Between the motor and the strain wave gear of a robot joint sits a plate that carries the rotor's front bearing and keeps gear grease out of the motor. Datum: the face against the flexspline's flange, z = 0, with +z into the gear.

- Flexspline: flange 1.5 mm thick, bore 49.8 mm, to be centred by the plate.
- Motor housing: mates at z = −3 with a spigot 61.46 mm across and 0.9 mm long. The motor's windings reach z = −2.5.
- Twelve M3 screws on a 69 mm circle, the first at 15°, clamp housing, plate and gear together.
- Front bearing 25 × 32 × 4, from z = 4.5 to 8.5, fitted from the motor side. It is preloaded forward with 12 N.
- Lip seal 25 × 31 × 3, from z = 9.5 to 12.5.
- The wave generator spins at 3,030 rpm, with its rear face at z = 13.5.
- The joint slides into a 75 mm bore.
- 400 a year.

Bearing and seal lie inside the flexspline, so the plate grows a nose 36 mm across. It ends at z = 12.5, 1 mm short of the spinning generator. Putting them there costs the joint no extra length.

I turn it from 6061-T6. The bearing seat is 31.99 mm and opens toward the motor. The seal's seat is 31 mm and opens toward the gear. A 1 mm lip between them, 29.4 mm inside, stops the bearing and takes the preload. The nose keeps a 2 mm wall round the bearing.

A 49.79 mm pilot, as deep as the flexspline's flange, centres the gear. On the other face a recess 61.5 mm across and 1 mm deep takes the housing's spigot and keeps 0.5 mm clear of the windings. The rim is 3 mm thick and 74.7 mm across, with twelve 3.4 mm holes.

CAD program (CadQuery, mm):

```python
"""Front plate, large. The face against the flexspline's flange, the brief's z = 0, lies at z = -14.5 here; +z still points into the gear."""

import math
import cadquery as cq

CLEAR = {2: 2.4, 2.5: 2.9, 3: 3.4, 4: 4.5, 5: 5.5}
CLOSE = 0.01
LEAD = 0.4  # lead-in chamfers and broken edges
HAT = 1.5
PLATE = 3
NOSE, SEAL_WIDTH, BEARING_SHOULDER = -2, 3, -6

seat = 75
flexspline = 51
ring = 13
housing_screw = (3, 12)
housing_circle = 69
can = 61.5
bearing = (25, 32, 4)

hat_back = -ring - HAT
plate_back = hat_back - PLATE


def bevelled(points):
    """A closed outline; a third number on a point chamfers that corner."""
    out = []
    for before, here, after in zip([points[-1], *points], points, [*points[1:], points[0]]):
        for other in (before, after) if len(here) > 2 else (here,):
            share = here[2] / math.dist(here[:2], other[:2]) if len(here) > 2 else 0
            out.append((here[0] + (other[0] - here[0]) * share, here[1] + (other[1] - here[1]) * share))
    return out


def front_plate_profile():
    """The nose reaches into the flexspline with the lip seal and the front bearing."""
    journal, outer = bearing[0], bearing[1] - CLOSE
    pilot, nose, seal = flexspline / 2 - 0.6 - CLOSE / 2, bearing[1] / 2 + 2, journal / 2 + 3
    return [(outer / 2, plate_back + 1, 0.3), (can / 2, plate_back + 1), (can / 2, plate_back, 0.3), (seat / 2 - 0.15, plate_back), (seat / 2 - 0.15, hat_back),
            (pilot, hat_back), (pilot, -ring, 0.3), (nose, -ring), (nose, NOSE, LEAD), (seal, NOSE, 0.3), (seal, NOSE - SEAL_WIDTH), (outer / 2 - 1.3, NOSE - SEAL_WIDTH),
            (outer / 2 - 1.3, BEARING_SHOULDER), (outer / 2, BEARING_SHOULDER)]


plate = (
    cq.Workplane("XZ")
    .polyline(bevelled(front_plate_profile()))
    .close()
    .revolve(360, (0, 0, 0), (0, 1, 0))
)

screw_holes = (
    cq.Workplane("XY", origin=(0, 0, plate_back))
    .polarArray(housing_circle / 2, 15, 360, 12)
    .circle(CLEAR[housing_screw[0]] / 2)
    .extrude(PLATE + 0.6)
)

result = plate.cut(screw_holes)
```
